The front axle of a sprayer steers about this upright spindle, which stands on a flat seat with a 30 mm centring hole and is held from below by six M8 screws on a 38 mm radius. Measured up from the seat, a seal for a 55 mm shaft sits at 18.5 to 26.5 mm, two 45 × 75 × 20 taper bearings at 28 to 48 and 78 to 98 mm, an M45 × 1.5 bearing nut at 98.3 to 108.3 mm, and a 10 mm high angle-sensor ring of 36 mm bore from 110 mm. A 9 mm cable in a 24 mm bush must pass along the axis, and peak drive brings 1,139 N m of bending at the lower bearing; 100 are needed a year.

Bending at the lower bearing decides this part. A 45 mm journal with a 24 mm bore keeps 8,222 mm³, so 1,139 N m gives 138 MPa. The bore takes only 8% of the solid bar's strength, a fair price for a cable on the steering axis. I turn it from 42CrMo4, with a 1 mm fillet at the shoulder, where the stress peaks.

The steps follow what is stacked on them. A 100 mm flange, 13 mm thick, takes the six tapped holes. The 55 mm step carries the seal and supports the lower bearing. The 45 mm journal carries both bearings and the nut's thread, and the 36 mm end takes the sensor ring.

The thread's relief, 42.5 mm across, lies inside the upper bearing's width, where little bending is left. Below the flange a 29.96 mm spigot, 5 mm long, centres the spindle, so the screws needn't.

CAD program (OpenSCAD, mm):

```openscad
// Spindle. z runs up from the ground on which the sprayer stands; the seat lies at z = 1182.

$fn = 180;
eps = 0.01;

// The lengths of a turned piece, each given by its diameter and its end, as [diameter, from, to].
function steps(start, ends) =
    [for (k = [0 : len(ends) - 1]) [ends[k][0], k == 0 ? start : ends[k - 1][1], ends[k][1]]];

function polar(r, degrees) = [r * cos(degrees), r * sin(degrees)];

EDGE = 0.5;  // lead-in chamfer of turned and bored pieces
FRONT_Z = 1155;
RIB_H = 28;
FRONT_DECK_Z = FRONT_Z + RIB_H;
SPINDLE_SEAT = [102, 1];
SPINDLE_HOLE = 30;
SPINDLE_Z = FRONT_DECK_Z - SPINDLE_SEAT[1];
SPINDLE = steps(SPINDLE_Z - 5, [[SPINDLE_HOLE - 0.04, SPINDLE_Z], [100, 1195], [55, 1210], [45, 1292], [36, 1303]]);
SPINDLE_BORE = steps(SPINDLE_Z - 5, [[24, 1303]]);
SPINDLE_RELIEF = [42.5, 1275.85, 1279];
SPINDLE_FILLET = 1;
SPINDLE_BOLTS = [for (k = [0 : 5]) polar(38, 60 * k)];

flange = SPINDLE[1];
journal = SPINDLE[3];

// The chamfer of length k on its side towards length n; an end of the piece has no neighbour.
function chamfer(lengths, k, n, way) =
    let (rise = n < 0 || n >= len(lengths) ? EDGE : way * (lengths[k][0] - lengths[n][0]) / 2)
    rise > 0.2 ? min(EDGE, rise) : 0;

// The line [r, z] along a turned outside or bore, with a chamfer on each edge that stands out.
function contour(lengths, inside = false) =
    let (way = inside ? -1 : 1)
    [for (k = [0 : len(lengths) - 1])
        let (
            r = lengths[k][0] / 2,
            a = lengths[k][1],
            b = lengths[k][2],
            first = chamfer(lengths, k, k - 1, way),
            last = chamfer(lengths, k, k + 1, way)
        )
        each concat(
            first > 0 ? [[r - way * first, a]] : [],
            [[r, a + first], [r, b - last]],
            last > 0 ? [[r - way * last, b]] : []
        )];

function reversed(points) = [for (k = [len(points) - 1 : -1 : 0]) points[k]];

// The half section of a turned piece.
module turned(outside, bore) {
    polygon(concat(contour(outside), reversed(contour(bore, true))));
}

// The half section of a fillet in the inner corner at the foot of a length.
module foot_fillet(length, r) {
    translate([length[0] / 2, length[1]])
        difference() {
            translate([-eps, -eps]) square(r + eps);
            translate([r, r]) circle(r);
        }
}

// The half section of a relief groove, as a cutter.
module groove(d, low, high) {
    translate([d / 2, low]) square([d / 2, high - low]);
}

difference() {
    rotate_extrude()
        difference() {
            union() {
                turned(SPINDLE, SPINDLE_BORE);
                foot_fillet(journal, SPINDLE_FILLET);
            }
            groove(SPINDLE_RELIEF[0], SPINDLE_RELIEF[1], SPINDLE_RELIEF[2]);
        }
    for (p = SPINDLE_BOLTS)
        translate([p[0], p[1], flange[1] - eps])
            cylinder(d = 8, h = flange[2] - flange[1] + 2 * eps);
}
```
